A tracked mower runs on nylon wheels, each with two sealed ball bearings, 20 x 47 x 14 mm. Design the piece that holds one bearing's outer ring in the wheel. Measured from the wheel's middle plane, the bearing's outer face lies at 31 mm and the nylon hub's side face at 28.7 mm. The hub may be bored up to 56 mm, and its dished face leaves 72 mm of diameter free. A jolt puts 1,060 N radially on the bearing, and a steep side slope pushes the wheel along its axle with up to 750 N. Nylon swells with heat and wet, yet the ring must never turn in its seat. The wheels work in mud. We need 4,000 a year.

A bearing pressed straight into nylon loosens as the nylon swells, so the seat has to be metal. The stresses are low, and S235 hollow bar, turned, is enough. The seat is bored to 46.98 mm for a tight fit on a turning outer ring, and is 14 mm deep, as the bearing is wide. Behind it the bore narrows to 42 mm, a shoulder that pushes the ring along when the wheel is loaded sideways.

The outside is 53 mm, which leaves a 3 mm wall, and is knurled to key into the nylon. A flange of 60 mm catches the hub's face. With 0.8 mm allowed for a chamfer on the hub's bore, it bears 750 N on about 490 mm², or 1.5 MPa, which nylon takes easily. The flange is 2 mm thick in a space of 2.3 mm, so the nylon has 0.3 mm to swell. A 0.6 mm lead-in starts the bearing straight.

The model, in FreeCAD:

```python
"""Bearing sleeve. The bearing's seat is of steel, and keeps its fit in heat and wet; the knurl keys it in the nylon"""

import FreeCAD as App
import Part
from FreeCAD import Vector

LEAD_IN = 0.6  # chamfer at the mouth of the bearing's seat
BEARING_D = 47
BEARING_W = 14
BEARING_SEAT = BEARING_D - 0.02
SLEEVE_D, SLEEVE_BORE, SLEEVE_L, SLEEVE_FLANGE = 53, 42, 17, (60, 2)  # a knurled steel sleeve round each bearing


def sleeve_profile():
    """From the inner end, over the knurl, to the flange; z = 0 is the flange's outer face."""
    r, (flange_d, t) = SLEEVE_D / 2, SLEEVE_FLANGE
    return [(r - 1, -SLEEVE_L), (r, 1 - SLEEVE_L), (r, -t), (flange_d / 2, -t), (flange_d / 2, 0)]


def sleeve_bore():
    seat, bore = BEARING_SEAT / 2, SLEEVE_BORE / 2
    return [(seat + LEAD_IN, 0), (seat, -LEAD_IN), (seat, -BEARING_W), (bore, -BEARING_W), (bore, -SLEEVE_L)]


profile = [*sleeve_profile(), *sleeve_bore()]

points = [Vector(r, 0, z) for r, z in profile]
face = Part.Face(Part.makePolygon([*points, points[0]]))

result = face.revolve(Vector(0, 0, 0), Vector(0, 0, 1), 360)
Part.show(result)
```
